Background: each return spring of an air actuator is held captive by a screw and nut. This part is the fixed end, which rests in the end cover and carries the nut.

Requirements:
- Support a spring 10.2 mm inside and 13.6 mm outside, with up to about 146 N.
- Rest on the flat floor of a 14 mm pocket with a 0.6 mm corner radius, with nothing standing out beyond that face.
- Hold an M3 lock nut, 5.5 mm across flats and 4 mm high, against turning while the screw is driven from the other end.
- Let the screw's 4 mm shank through. The nut tightens on the shank's shoulder, 5.3 mm from the resting face; the thread reaches 4.8 mm past it.
- Stay within 7.2 mm of length, because the opposite retainer comes that close at full stroke.
- −20 to +80 °C; 80,000 a year.

The nut decides this part. A hexagonal pocket, 5.7 mm across flats, opens at the resting face and keeps the nut from turning, so assembly needs only one driver. It is 5.3 mm deep, to match the screw's shoulder. The 4 mm nut then sits 1.3 mm below the face, and the thread's tip 0.5 mm below it.

Under the nut a 1.2 mm lip with a 4.2 mm hole passes the shank. The nut locks against steel, so the plastic carries only the spring's force and cannot creep the joint loose.

That makes the part 6.5 mm long, inside the 7.2 allowed. A 9.7 mm tube centres the spring, and a flange 13.2 mm across and 1 mm thick supports it. Inside its corner radius the pocket's floor is flat for only 12.8 mm, so a flange with a sharp edge would ride on it, 0.03 mm off the floor. A 0.5 mm chamfer leaves a face 12.2 mm across, which rests on the flat. PA6 is moulded on a core pin, with 0.7° of draft on the tube and 0.6° in the pocket.

CAD program (FreeCAD, mm):

```python
"""Spring seat."""

from math import cos, pi, radians, sin, tan

import FreeCAD as App
import Part
from FreeCAD import Vector

RETAINER, RETAINER_FLANGE, RETAINER_LIP = 13.2, 1, 1.2
RETAINER_TUBE = 9.7
RETAINER_CHAMFER = 0.5  # keeps the flange off the corner radius of its pocket
RETAINER_DRAFT = 0.6  # reckoned from the resting face, which gives the tube above its flange 0.7
SEAT_LENGTH, SEAT_HEXAGON = 6.5, 5.7
TIE_HOLE = 4.2


def slope(angle):
    return tan(radians(angle))


def turned(*points):
    """A solid of revolution about z from (radius, z) points."""
    corners = [Vector(r, 0, z) for r, z in points]
    profile = Part.Face(Part.makePolygon(corners + corners[:1]))
    return profile.revolve(Vector(0, 0, 0), Vector(0, 0, 1), 360)


def retainer(length):
    """The outside of a spring retainer, from its flange up."""
    tube = RETAINER_TUBE / 2
    return [(RETAINER / 2 - RETAINER_CHAMFER, 0), (RETAINER / 2, RETAINER_CHAMFER), (RETAINER / 2, RETAINER_FLANGE), (tube, RETAINER_FLANGE), (tube - length * slope(RETAINER_DRAFT), length), (TIE_HOLE / 2, length)]


def hexagon(flat, z):
    """A hexagonal wire at height z, flat being the distance from its centre to a side."""
    radius = flat / cos(pi / 6)
    corners = [Vector(radius * cos(i * pi / 3), radius * sin(i * pi / 3), z) for i in range(6)]
    return Part.makePolygon(corners + corners[:1])


blank, depth = turned((TIE_HOLE / 2, 0), *retainer(SEAT_LENGTH)), SEAT_LENGTH - RETAINER_LIP
# keeps the M3 nut from turning
pocket = Part.makeLoft([hexagon(SEAT_HEXAGON / 2 + depth * slope(RETAINER_DRAFT), 0), hexagon(SEAT_HEXAGON / 2, depth)], True, True)
seat = blank.cut(pocket)

result = seat
Part.show(result)
```
